In the freezer's low-temperature circuit, liquid ethane leaves a capillary and enters the evaporator. We need the small fitting that joins the two tubes, 3,000 a year.

The evaporator is copper tube, 9.52 mm outside with a 0.7 mm wall, cut square. The capillary is copper too, 2 mm outside with a 0.7 mm bore. It comes in on the same axis and ends 20 mm inside the larger tube, measured from that tube's end. Both joints are brazed by torch.

The circuit runs at about -90 °C and warms up to room temperature when switched off. A pressure switch limits it to 24 bar. After a leak test the joint is buried in foam behind the chamber and can never be reached again, so tightness comes before everything else. Keep it within 15 mm diameter, the pocket left for it in the foam.

A joint that can't be repaired should be easy to braze well, so both tubes get a long, close fit. The spigot is 8.02 mm across in a tube of 8.12 mm bore, and the hole is 2.1 mm for the 2 mm capillary. Either way 0.05 mm is left all round, a gap that draws the solder in.

The spigot is parallel for 8 mm and then tapers for 1 mm to lead into the tube. At 24 bar the pressure pushes with 124 N (2.4 × 51.8 mm²), only 0.6 MPa on the brazed surface (124 / 202 mm²).

A collar 3 mm long stops the tube at the right depth. It has the tube's own diameter of 9.52 mm, so nothing stands out in the foam. The capillary's end lies 11 mm beyond the spigot, where solder can't run into its 0.7 mm bore.

The piece is turned from bar in brass C360, which cuts quickly and brazes to copper. It is 12 mm long.

CAD program (CadQuery, mm):

```python
"""Reducer."""

import cadquery as cq

SUCTION = (9.52, 0.7)
CAPILLARY = (2, 0.55)
BRAZE_GAP = 0.1
SPIGOT_R, COLLAR_R = (SUCTION[0] - BRAZE_GAP) / 2 - SUCTION[1], SUCTION[0] / 2
REDUCER_PROFILE = [(COLLAR_R, -3), (COLLAR_R, 0), (SPIGOT_R, 0), (SPIGOT_R, 8), (SPIGOT_R - 0.5, 9)]
profile = REDUCER_PROFILE
bore = CAPILLARY[0] + BRAZE_GAP

result = (
    cq.Workplane("XZ")
    .polyline([(bore / 2, profile[0][1]), *profile, (bore / 2, profile[-1][1])])
    .close()
    .revolve(360, (0, 0, 0), (0, 1, 0))
)
```
